Corner post at the back of a machine enclosure, heights from the floor. It stands on a 10 mm floor plate whose top is at 35 mm, and a roof rail lies across it at 2,055. Steel rails 60 mm square meet its sides, centred at 55, 455, 515, 1,607 and 1,667. Sheet panels lie flush on its rear and outer faces.

On the face toward the machine it takes one M5 earthing screw at 300, and M8 screws at 1,055 and 1,490 for braces that steady the load in transport. Those threads are closed with short screws later.

It carries about 2 kN down. Somebody may lean on it with 300 N at half height, and it shouldn't be felt to give. Dry workshop with wood dust. 160 a year.

The height is settled by floor plate and roof rail: 2,055 - 35 = 2,020 mm. I use S235 hollow section, 60 x 60 x 5, the same width as the rails, so that their faces come out flush for the panels.

Leaning is the load that counts. With I = 5.0 x 10⁵ mm⁴, 300 N at half height bends the post by FL³/48EI = 0.5 mm. Buckling would take about 250 kN, against 2 kN.

The 5 mm wall also takes the threads directly. M8 finds four turns in it and M5 six, which suits braces and an earthing screw without welded nuts. All three are on the one face, so a single drilling jig serves.

The post is sawn square, drilled and tapped, then welded into the frame and painted with it. The threads are masked to keep the earth contact bare.

The part in CadQuery (millimetres):

```python
"""Rear post. Two screws close the threads of the transport braces."""

import cadquery as cq

POST_EARTH_Z = 300
HEIGHT = 2115
TUBE = (60, 60, 5)
EAVES = HEIGHT - TUBE[1]
FLOOR_PLATE = (100, 10)
FLOOR_PLATE_Z = 25
POST_Z = FLOOR_PLATE_Z + FLOOR_PLATE[1]
POST_SCREWS_Z = (1055, 1490)


def hollow_section(length, w, h, wall):
    """Cold-formed tube, EN 10219."""
    bore = (
        cq.Workplane("XY")
        .box(w - 2 * wall, h - 2 * wall, length)
        .edges("|Z")
        .fillet(wall)
    )
    return cq.Workplane("XY").box(w, h, length).edges("|Z").fillet(2 * wall).cut(bore)


level = (EAVES + POST_Z) / 2
post = (
    hollow_section(EAVES - POST_Z, *TUBE)
    .copyWorkplane(cq.Workplane("XZ", origin=(0, -TUBE[0] / 2, 0)))
    .pushPoints([(0, POST_EARTH_Z - level)])
    .circle(5 / 2)
    .cutBlind(-TUBE[2])
    .copyWorkplane(cq.Workplane("XZ", origin=(0, -TUBE[0] / 2, 0)))
    .pushPoints([(0, z - level) for z in POST_SCREWS_Z])
    .circle(8 / 2)
    .cutBlind(-TUBE[2])
)

result = post
```
